When our 600 V switch opens, a spring throws three copper blades back, and each needs a soft stop at the top of its arc chute.

Datum is the underside of the laminate plate over the chute. Ledges on both sides of the chute lie 2.7 mm below it at the mouth and 2.5 mm at the back wall, 19 mm further in. The recess above them is 25 mm wide at the mouth and 24.6 at the back; the passage between them is 20.4 mm. The stop must not rattle there.

The blade, 3 mm thick and on the middle line, must halt with its top edge 3 mm below the plate. That edge runs from 2.5 to 14 mm behind the mouth. The blade's heel rises higher, up to 2.8 mm behind the mouth, and must pass freely.

The blow is ½ × 14.6 × (21² − 8.9²) = 2,600 N mm, or 2.6 J over three blades. Hot arc gas passes below. We need 4,500 a year.

Each stop is struck again and again, next to an arc. I chose silicone because it stays elastic when hot and does not conduct. A flat piece needs no mould, so it is cut from 3 mm sheet with a steel-rule die.

The sheet is thicker than the 2.5 to 2.7 mm gap, so ledges and plate pinch it by 0.3 to 0.5 mm. That holds it without a screw or glue, and puts its free underside where the blade has to stop.

It is 24 mm wide, which drops into the recess and leaves nearly 2 mm resting on each ledge. Its 19 mm depth reaches from the mouth to the back wall.

A notch 8 mm wide and 5 mm deep in the front edge lets the blade's heel through, with 2.5 mm free on either side. Behind the notch about 8 mm of the blade's edge lands on rubber that the plate backs, so the blow squeezes the sheet and does not bend it.

The stop cannot take the full blow alone. Each blade brings 2.6 / 3 = 0.9 J, and its edge bears on 8 × 3 mm of a 3 mm sheet. On those 72 mm³ that is about 12 N mm per mm³; silicone of 60 Shore A squeezed to half its thickness takes about 1, or 0.07 J in all. The blade would soon cut through to the plate.

So the rotor has to be caught first, and I have asked its designer for a small hydraulic shock absorber at the rotor's lower end, clear of the chutes. It must take 2.6 − 3 × 0.07 = 2.4 J, so it is to be rated for at least 3 J, and for 5 m/s. With a stroke of 6 mm under an arm 15 mm long, it brakes the last 6 / 15 = 0.4 rad, or 23°, of the opening swing, with 2.4 J / 6 mm = 400 N on average. The arm tilts about 11° either way on it, so it needs a cap for side load. A rubber block in its place would push back and hold the blades off their stops. The stop may only go into a switch that has this absorber.

CAD program (build123d, mm):

```python
"""Buffer."""

from build123d import *

PLATE = 3
CHUTE_X = (336, 357.5)
CHUTE_BACK = 2.5
CHUTE_DEEP = CHUTE_X[1] - CHUTE_X[0] - CHUTE_BACK


def outline(*points):
    """A face through (x, y) or (x, y, corner radius)."""
    with BuildSketch() as face:
        Polygon(*[p[:2] for p in points])
        for x, y, r in (p for p in points if len(p) == 3):
            fillet(face.vertices().sort_by_distance((x, y, 0))[0], r)
    return face.face()


def both_sides(*half):
    return [(-p[0], *p[1:]) for p in half[::-1]] + list(half)


def pad(faces, z0, z1, taper=0, mode=Mode.ADD):
    """Extrudes faces from z0 to z1 in the part being built; with a taper they narrow toward z1."""
    for face in faces if isinstance(faces, list) else faces.faces():
        solid = extrude(face, abs(z1 - z0), dir=(0, 0, 1), taper=taper, mode=Mode.PRIVATE)
        add(Pos(0, 0, z0) * (solid if z1 > z0 else solid.mirror(Plane.XY)), mode=mode)


with BuildPart() as buffer:
    pad(outline(*both_sides((4, CHUTE_DEEP - 5, 2), (4, CHUTE_DEEP, 1), (12, CHUTE_DEEP, 1), (12, 0, 1))), 0, -PLATE)

result = buffer.part
```
